The lifting ram of a gantry is a welded tube column with a 6 mm wall. A hardened gear rack must run up one side of it, and we can't mill the ram, which may be out of line by 2 mm after straightening. I need the strip that the rack is mounted on.

The rack is 2199 mm long and stands 49 mm out from its mounting face. It has 18 M12 × 55 cap screws at 125 mm pitch, on a line 12 mm from its back, with heads sunk 13 mm. Under it goes a resin bed, 5 mm thick and up to 2 mm more or less, with a lip that the rack's back rests against.

The teeth push along the ram with 23.5 kN, and 35 kN in an emergency stop. From the ram's face to the housing wall that it passes there are 80 mm. One per machine, twenty a year.

The strip only has to give thread and a place for the resin; the resin makes the line straight. So it can be plain S235 flat bar, sawn and not machined.

Thickness is a trade between thread and room. The screws pass 36 mm of rack and 5 mm of bed, which leaves 14 mm for thread, 12 mm where the bed is thickest and 16 mm where it is thinnest, so the bar is 16 mm thick. In S235, 12 mm of thread strip at about 60 kN, which is what a grade 10.9 screw pulls at its full torque. So the screws are tightened to 80 N m only, about 40 kN each. Even half of them then hold 9 × 40 × 0.15 = 54 kN by friction, against the 35 kN of an emergency stop. Bar, bed and rack together are then 70 mm, or 72 mm where the bed is thickest, which is still 8 mm clear of the housing.

The width is 40 mm with the screws on its centre line. That leaves 8 mm behind the rack's back for the resin lip. The length is 2220 mm, about 10 mm past the rack at each end.

The 18 M12 threads are tapped right through after the bar is welded on and the ram straightened, because welding would move them. Drill and tap run on through the ram's 6 mm wall: if they stopped at its face, the last 3 mm or so would lack full thread, and screws could jam there before they clamp the rack. The top is masked from paint so that the resin bonds.

The part in OpenSCAD (millimetres):

```openscad
// Lift rack seat.

$fn = 96;

eps = 0.01;

RACK_PITCH = 125;
LIFT_SEAT_W = 40;
LIFT_SEAT_H = 16;
LIFT_SEAT_LENGTH = 2220;
LIFT_RACK_TAPS = 18;
LIFT_RACK_TAP_D = 12;


function row(count, pitch, middle = 0) =
    [for (k = [0 : count - 1]) middle + (k - (count - 1) / 2) * pitch];


difference() {
    cube([LIFT_SEAT_LENGTH, LIFT_SEAT_W, LIFT_SEAT_H], center = true);

    for (x = row(LIFT_RACK_TAPS, RACK_PITCH))
        translate([x, 0, 0])
            cylinder(d = LIFT_RACK_TAP_D, h = LIFT_SEAT_H + 2 * eps, center = true);
}
```
